The front idler of a rubber track is carried on a square steel shank, 28.575 mm across, which slides to set the track's tension. Design the guide that holds the shank. It must keep the idler from twisting.

Distances run along the shank from the first road wheel's axis. The tension bolt's head lies from 73 to 83 and needs a 24 mm spanner. The idler's hub, 58 mm in diameter, travels with its centre between 174 and 204, while the shank's inner end travels from 84 to 114. A dog-point M8 screw at 130 must reach a slot in the shank's outward face to end the travel.

The guide sits on the edge of a 19 mm steel web, which supports it from 92 to 139. At peak drive torque the track pulls the idler across the shank, toward the web, with 2.1 kN. Mud is normal. Volume: 240 a year.

A square hole holds the idler upright without a key, so I start from sawn 41.275 mm square S355 bar, drill it and broach it to 28.775 mm. That leaves 0.2 mm of play and walls of 6.25 mm. S355 also welds readily to the web.

The length comes from what lies at each end. The guide starts at 90, 7 mm past the bolt's head, which leaves a 17 mm gap for the spanner. With the shank run right back, its end stands 6 mm out of the guide and narrows this gap to 11 mm, so the spanner's jaw must be thinner than that. It ends at 143, 2 mm short of the idler's hub when the shank is run right back.

With the shank run fully out, 29 mm of it is still held. The 2.1 kN side pull then presses on the mouth with 2,100 x 90 / 29 = 6.5 kN. This falls on the wall that the web backs, so the thin wall does not carry it alone.

The M8 thread for the stop screw goes through the outward wall at 130.

CAD program (build123d, mm):

```python
"""Idler socket."""

from functools import cache
from build123d import *

SOCKET_W = 41.275
SOCKET_START = 90
SOCKET_END = 143
SHANK_W = 28.575
SHANK_PLAY = 0.2
GUIDE_AT = 130


def level(z, way=1):
    return Plane((0, 0, z), (1, 0, 0), (0, 0, way))


def facing_x(x, way=1):
    """Its own x and y are the piece's y and z; y is mirrored when it faces -x."""
    return Plane((x, 0, 0), (0, way, 0), (way, 0, 0))


def boss(plane, points, d, height, mode=Mode.ADD):
    with Locations(*[plane * Pos(x, y, height / 2) for x, y in points]):
        Cylinder(d / 2, abs(height), mode=mode)


def drilled(plane, points, d, depth):
    boss(plane, points, d, -depth, Mode.SUBTRACT)


def pad(plane, length, width, height, radius=0, at=(0, 0), mode=Mode.ADD):
    with BuildSketch(plane) as sketch:
        with Locations(at):
            if 2 * radius == min(length, width):
                SlotOverall(max(length, width), 2 * radius, rotation=90 * (width > length))
            elif radius:
                RectangleRounded(length, width, radius)
            else:
                Rectangle(length, width)
    extrude(sketch.sketch, height, mode=mode)


@cache
def make_idler_socket():
    with BuildPart() as p:
        for width, mode in ((SOCKET_W, Mode.ADD), (SHANK_W + SHANK_PLAY, Mode.SUBTRACT)):
            pad(facing_x(SOCKET_START), width, width, SOCKET_END - SOCKET_START, mode=mode)
        drilled(level(SOCKET_W / 2), [(GUIDE_AT, 0)], 8, SOCKET_W / 2)
    return p.part


result = make_idler_socket()
```
